- The last housing of a robot wrist: it tilts ±120° and holds the drive that turns the tool.
- Datum: wrist centre, x toward the tool, y along the tilt axis, mm.
- Tilt reducer: flange 296 across against y = 100, body 252, 24 M8 on a 274 circle.
- Far side: a support bearing 115 × 20 and a seal 115 × 10 on a 75 trunnion, ending at y = −111.
- Tool reducer: flange 236 across against x = 197, body 192, 16 M8 on 214.
- Bevel shaft's sleeve: 70 diameter, flange 99 seated near x = 134, four M5 on 88. The bevels meet at the datum.
- Behind the tilt axis the fork leaves a radius of 154 beyond y = 48, 144 at y = 28, and 139 below that.
- Load: 360 kg, 707 from the datum; drive peak 8.6 kN m.
- Reducers and bevels run in oil. The tilt reducer takes it in through holes in its rear cover. The tool reducer is open at its rear, x = 152, and its body has an oil groove 12 wide and 5 deep along the +y side, from x = 180 to that end.
- Zeroing: M10 gauge cartridges, each seated 26 from its notch. The one for the tilt axis (A5) sits on the fork at x = 116, y = −137, over a notch in this housing; the one for the tool axis (A6) sits on this housing at x = 238, y = −137, over a notch in the tool flange's skirt, 222 across.
- 1,500 a year.

Two round bodies at right angles answer the two reducers: a barrel of 148 mm radius about the tilt axis and a nose of 118 mm radius about the tool axis. The barrel narrows toward the support bearing, where the fork leaves less room.

The load's 2.5 kN m and the bearing fits call for ductile iron, sand cast round cores and milled from four sides. The tilt reducer's bore and the support bearing's bore must share one axis, or the two supports would fight each other. Both are therefore finished in one holding, to 0.02 mm.

Inside, a wall across the nose carries the bevel sleeve in a 70 mm bore, with its flange face at x = 134. Two 12 mm passages through that wall join the spaces on either side, so one filler and one drain serve both reducers and the bevels.

The part in FreeCAD (millimetres):

```python
"""Tilting housing."""

import math
import FreeCAD as App
import Part
from FreeCAD import Vector

STOCK = 4  # machining stock on castings
DRAFT = 2
LEAD = 0.5  # lead-in chamfer
GAUGE_REACH = 26
PITCH = {5: 0.8, 8: 1.25, 10: 1.5, 18: 1.5}
CASE_FLOOR = 134
NOSE_R, BARREL_R, HAND_SIDE = 118, 148, 111
MODULE = 2
SMALL_TEETH = 40
LARGE_TEETH = 60
STATION = MODULE * (SMALL_TEETH + LARGE_TEETH) // 2
SLEEVE_D = 70
SLEEVE_FLANGE = 99
SLEEVE_SCREW_R = 44
BEARINGS = {"6015": (75, 115, 20)}
HOUSING = {number: outside - (0.028 if outside > 100 else 0.014) for number, (_, outside, _) in BEARINGS.items()}  # the middles of N7 and M7
WIDTH = {number: width for number, (_, _, width) in BEARINGS.items()}
REDUCER = {
    "A5": {"body": 126, "far": 40, "case_ring": (137, 24, 8, 7.5)},
    "A6": {"body": 96, "far": 43, "case_ring": (107, 16, 8, 11.25)}}
X, Y, Z = Vector(1, 0, 0), Vector(0, 1, 0), Vector(0, 0, 1)


def facing(origin, way):
    """A frame whose z points that way."""
    across = Y if abs(way.x) > 0.99 else X
    return App.Placement(origin, App.Rotation(across, way.cross(across), way, "ZXY"))


def shifted(at, x, y, z):
    return at * App.Placement(Vector(x, y, z), App.Rotation())


def turned(at, angle):
    return at * App.Placement(Vector(), App.Rotation(Z, angle))


def up(at, z):
    return shifted(at, 0, 0, z)


def ring(at, radius, count, first=0):
    return [shifted(turned(at, first + 360 * k / count), radius, 0, 0) for k in range(count)]


A5_FACE, A6_FACE = 140, 240


def polygon(points):
    return Part.Face(Part.makePolygon(points + points[:1]))


def revolved(face, at):
    solid = face.revolve(Vector(), Z, 360)
    solid.Placement = at
    return solid


def turn(points, at):
    """Revolves an outline of (radius, z) about the frame's z."""
    return revolved(polygon([Vector(r, 0, z) for r, z in points]), at)


def flowing(points, at, reach=18):
    """The same for a cast face: each gentle bend of the outline is filleted so far along its two sides."""
    points = [Vector(r, 0, z) for r, z in points]
    edges, last = [], points[0]
    for a, b, c in zip(points, points[1:], points[2:]):
        before, after = b - a, c - b
        bend = before.getAngle(after)
        if 3 < math.degrees(bend) < 70:
            radius = math.floor(min(reach, 0.45 * before.Length, 0.45 * after.Length) / math.tan(bend / 2))
            before.normalize()
            after.normalize()
            inward = after - before
            inward.normalize()
            setback = radius * math.tan(bend / 2)
            start, end = b - before * setback, b + after * setback
            middle = b + inward * (radius / math.cos(bend / 2) - radius)
            edges += [Part.LineSegment(last, start).toShape(), Part.Arc(start, middle, end).toShape()]
            last = end
        else:
            edges.append(Part.LineSegment(last, b).toShape())
            last = b
    edges += [Part.LineSegment(last, points[-1]).toShape(), Part.LineSegment(points[-1], points[0]).toShape()]
    return revolved(Part.Face(Part.Wire(edges)), at)


def boss(at, radius, height):
    """A drafted boss under a face that is machined."""
    return turn([(0, STOCK), (radius, STOCK), (radius + (height + STOCK) * math.tan(math.radians(2 * DRAFT)), -height), (0, -height)], at)


def drill_point(d):
    """Carbide drills have a 140 degree point."""
    return d / 2 * math.tan(math.radians(20))


def seat(at, d, depth=0, clear=2 * STOCK, lead=0):
    """A round face or bore, kept clear so far above."""
    r = d / 2
    mouth = [(r, -lead), (r + lead + 0.2, 0.2), (r, 0.2)] if lead else []
    return turn([(0, -depth), (r, -depth)] + mouth + [(r, clear), (0, clear)], at)


def bore(at, d, depth):
    return seat(at, d, depth, lead=2 * LEAD)


def drill(at, d, depth):
    return turn([(0, -depth - drill_point(d)), (d / 2, -depth), (d / 2, 1), (0, 1)], at)


def tap(at, thread, depth):
    r, core = thread / 2, (thread - PITCH[thread]) / 2
    deep = depth + 3 * PITCH[thread]
    return turn([(0, -deep - drill_point(2 * core)), (core, -deep), (core, -depth), (r, -depth), (r, 1), (0, 1)], at)


def tapped(places, thread, depth):
    return [tap(at, thread, depth) for at in places]


def case_screws(at, spec):
    radius, count, thread, first = spec
    return tapped(ring(at, radius, count, first), thread, 19)


def notch(at):
    """The cone into which a cartridge's pin drops at the axis's zeroing angle."""
    return drill(at, 6, 0.5)


STATIONS = [facing(Vector(-k * STATION, 0, 0), -Y) for k in range(4)]  # tilt axis, idlers, A6 bevel, A5 bevel
A5_GAUGE = facing(Vector(116, -HAND_SIDE - GAUGE_REACH, 0), -Y)
NOSE = facing(Vector(0, 0, 0), X)
HAND_PLUGS = [facing(Vector(172, 120, 0), Y), facing(Vector(0, -40, -116), -Z)]  # filler and drain: the A5 and A6 reducers and the bevels share one bath
A5_NOTCH = up(A5_GAUGE, -GAUGE_REACH)
SKIRT_R = 111  # of the tool flange
A6_GAUGE = facing(Vector(238, -SKIRT_R - GAUGE_REACH, 0), -Y)  # over the flange's notch at A6 = 0
TILT_SEAL_W = 10
TILT_BEARING = HAND_SIDE - TILT_SEAL_W - 1 - WIDTH["6015"]


def hand_casting():
    side, front = A5_FACE - REDUCER["A5"]["far"] + STOCK, A6_FACE - REDUCER["A6"]["far"] + STOCK
    barrel = flowing([(0, -side), (BARREL_R, -side), (BARREL_R, -52), (BARREL_R - 6, -34), (BARREL_R - 20, -22), (112, -12), (108, 80), (98, 104),
                      (84, HAND_SIDE + STOCK), (0, HAND_SIDE + STOCK)], STATIONS[0])
    nose = flowing([(0, 0), (96, 0), (109, 90), (112, 150), (NOSE_R, 180), (NOSE_R, front), (0, front)], NOSE)
    part = barrel.fuse(nose).removeSplitter()
    part = part.cut(turn([(0, 60), (31, 60), (31, CASE_FLOOR + STOCK), (60, CASE_FLOOR + STOCK), (64, 154), (92, 154), (92, 220), (0, 220)], NOSE))
    finger = [(158, 0), (250, 0), (250, -14), (194, -14), (194, -28), (146, -28)]
    lug = polygon([Vector(x, A6_GAUGE.Base.y - z - STOCK * (z == 0), -13) for x, z in finger]).extrude(Vector(0, 0, 26))
    for piece in (boss(HAND_PLUGS[0], 15, 14), boss(HAND_PLUGS[1], 19, 14), boss(A5_NOTCH, 11, 8), lug):
        part = part.fuse(piece).removeSplitter()
    return part


def machine(part):
    """Takes the seats out of the piece one by one, then each kind of hole."""
    a5, a6 = REDUCER["A5"], REDUCER["A6"]
    side = facing(Vector(0, A5_FACE - a5["far"], 0), Y)
    front = facing(Vector(A6_FACE - a6["far"], 0, 0), X)
    far = up(STATIONS[0], HAND_SIDE)
    floor = up(NOSE, CASE_FLOOR)
    seats = [seat(side, 2 * BARREL_R + 6, clear=16), bore(side, 2 * a5["body"], 57), seat(HAND_PLUGS[0], 36),
             seat(far, 264), bore(far, HOUSING["6015"], HAND_SIDE - TILT_BEARING), seat(far, 105, 41),
             seat(shifted(A6_GAUGE, -34, 0, 0), 110),
             seat(front, 2 * NOSE_R + 6), bore(front, 2 * a6["body"], 47),
             seat(floor, SLEEVE_FLANGE + 5), bore(floor, SLEEVE_D, 60), seat(HAND_PLUGS[1], 44)]
    # the cast hollow between the reducer's bore and the tilt bearing's
    hollow = turn([(0, -47), (88, -47), (84, 56), (72, 72), (0, 72)], turned(STATIONS[0], 180))
    drills = [drill(HAND_PLUGS[0], 10, 26), notch(A5_NOTCH),
              *[drill(at, 12, 112) for at in ring(up(front, -47), 70, 2, 90)], drill(HAND_PLUGS[1], 10, 34)]
    taps = [*case_screws(side, a5["case_ring"]), *case_screws(front, a6["case_ring"]), tap(A6_GAUGE, 10, 13),
            *tapped(ring(floor, SLEEVE_SCREW_R, 4, 45), 5, 11.5), *tapped(HAND_PLUGS, 18, 14)]
    for tool in seats + [hollow]:
        part = part.cut(tool)
    return part.cut(drills).cut(taps)


result = machine(hand_casting())
Part.show(result)
```
